Design the border along each hinged edge of a veneered table top: two per table, 80 a year. Datum: the hinge pin's axis at mid-length, x outward, z up.

The top runs from z = −2.5 to 13.5 and y = ±208. Its plywood core, y = ±188, meets you at x = −20; below z = 5.5 it is cut back to x = −30.2 to leave you room. Beyond it, end borders 20 mm wide and the full thickness also meet you at x = −20.

Two hinges sit at y = ±125, flush underneath: plates 32 wide and 1.5 thick, reaching x = −22, with a 5 mm barrel. Their 3 x 12 screws are at x = −10, −14 and −10, spaced 11 mm. The leaf's square edge is at x = 0.6 when level. It swings down 90 degrees, with its lower corner bevelled by 2.5 mm. A load near a leaf's corner can put up to 35 N, up or down, on one hinge.

The hinge plates reach 22 mm in, but the border's face is only 20 wide. I therefore carry the wood on under the core as a ledge, 10 mm wide and 8 high. The plates then lie wholly on solid mahogany, and the core gets a seat.

The outer edge is square from pin level up. Below it I bevel 45 degrees, because the leaf's lower corner would otherwise swing into the border.

The hinge seats are routed 1.5 mm deep with 0.1 mm of play, and a slot 5.5 mm deep clears the barrel. The screw pilots stop 3.5 mm under the face. A hinge's 35 N, pulling down at the pin, pries the plate about its inner end, 22 mm away. The three screws, 12, 8 and 12 mm from that end, then pull about 70 N together, and at most 26 N each. A 3 mm screw 10.5 mm deep in mahogany holds several hundred newtons, so they are lightly loaded.

The end borders are full thickness, so the ledge stops 20 mm short at each end, with 5 mm reliefs where the cutter can't leave a sharp corner. The grain runs along the length.

CAD program (CadQuery, mm):

```python
"""Side lipping. The top's border on the hinge side; the hinge pin lies in its square edge."""

import cadquery as cq

TOP = 416
TOP_T = 16
LOZENGE = 124
STRING_W = 2
FIELD = 3 * LOZENGE
CORE = FIELD + 2 * STRING_W
LEDGE_W, LEDGE_H = 10, 8  # the core lies on a ledge of each side lipping
LIPPING_W = (TOP - CORE) / 2
HINGE_W, HINGE_T, HINGE_R, SHORT_PLATE, LONG_PLATE = 32, 1.5, 3, 22, 43
BARREL_D = 5
HINGE_YS = (-125, 125)
SHORT_HOLES = [(-10, -11), (-14, 0), (-10, 11)]
SEAT_PLAY, BARREL_SLOT_W, BARREL_SLOT_DEEP = 0.1, 6, 5.5
PIN_H = BARREL_D / 2  # above the top's underside; both edges of the joint are bevelled up to it
FACE_H = TOP_T - PIN_H
RELIEF_D = 5
HINGE_SCREW = (3, 12, 2.1, 3.3)
TIP_ROOM = 0.5


def pilot_depth(screw, through):
    return screw[1] - through + TIP_ROOM


def pilots(places, z, screw, through):
    """Pilot holes for screws that first pass through so much of another piece."""
    return (
        cq.Workplane("XY", origin=(0, 0, z))
        .pushPoints(places)
        .circle(screw[2] / 2)
        .extrude(pilot_depth(screw, through))
    )


def hinge_holes(holes):
    return [(x, middle + y) for middle in HINGE_YS for x, y in holes]


def hinge_seats(body, holes):
    """Sinks the two hinges flush in the underside; the pin is the y axis."""
    underside = cq.Plane.XY(origin=(0, 0, -PIN_H))
    plates = (
        cq.Workplane(underside)
        .pushPoints([((LONG_PLATE - SHORT_PLATE) / 2, y) for y in HINGE_YS])
        .rect(SHORT_PLATE + LONG_PLATE + 2 * SEAT_PLAY, HINGE_W + 2 * SEAT_PLAY)
        .extrude(HINGE_T)
        .edges("|Z")
        .fillet(HINGE_R)
    )
    barrels = (
        cq.Workplane(underside)
        .pushPoints([(0, y) for y in HINGE_YS])
        .slot2D(HINGE_W + BARREL_SLOT_W, BARREL_SLOT_W, 90)
        .extrude(BARREL_SLOT_DEEP)
    )
    screws = pilots(hinge_holes(holes), HINGE_T - PIN_H, HINGE_SCREW, HINGE_T)
    return body.cut(plates).cut(barrels).cut(screws)


ledge = LEDGE_H - PIN_H
part = (
    cq.Workplane("XZ")
    .polyline([
        (0, 0), (0, FACE_H), (-LIPPING_W, FACE_H), (-LIPPING_W, ledge), (-LIPPING_W - LEDGE_W, ledge),
        (-LIPPING_W - LEDGE_W, -PIN_H), (-PIN_H, -PIN_H),
    ])
    .close()
    .extrude(TOP / 2, both=True)
)

# the ledge stops short of the end lippings
ends = (
    cq.Workplane("XY", origin=(0, 0, -PIN_H))
    .pushPoints([(-LIPPING_W - LEDGE_W / 2, side * (CORE + LIPPING_W) / 2) for side in (-1, 1)])
    .rect(LEDGE_W, LIPPING_W)
    .extrude(LEDGE_H)
)
reliefs = (
    cq.Workplane("XY", origin=(0, 0, -PIN_H))
    .pushPoints([(-LIPPING_W - RELIEF_D / 2, side * CORE / 2) for side in (-1, 1)])
    .circle(RELIEF_D / 2)
    .extrude(LEDGE_H)
)
part = part.cut(ends).cut(reliefs)

result = hinge_seats(part, SHORT_HOLES)
```
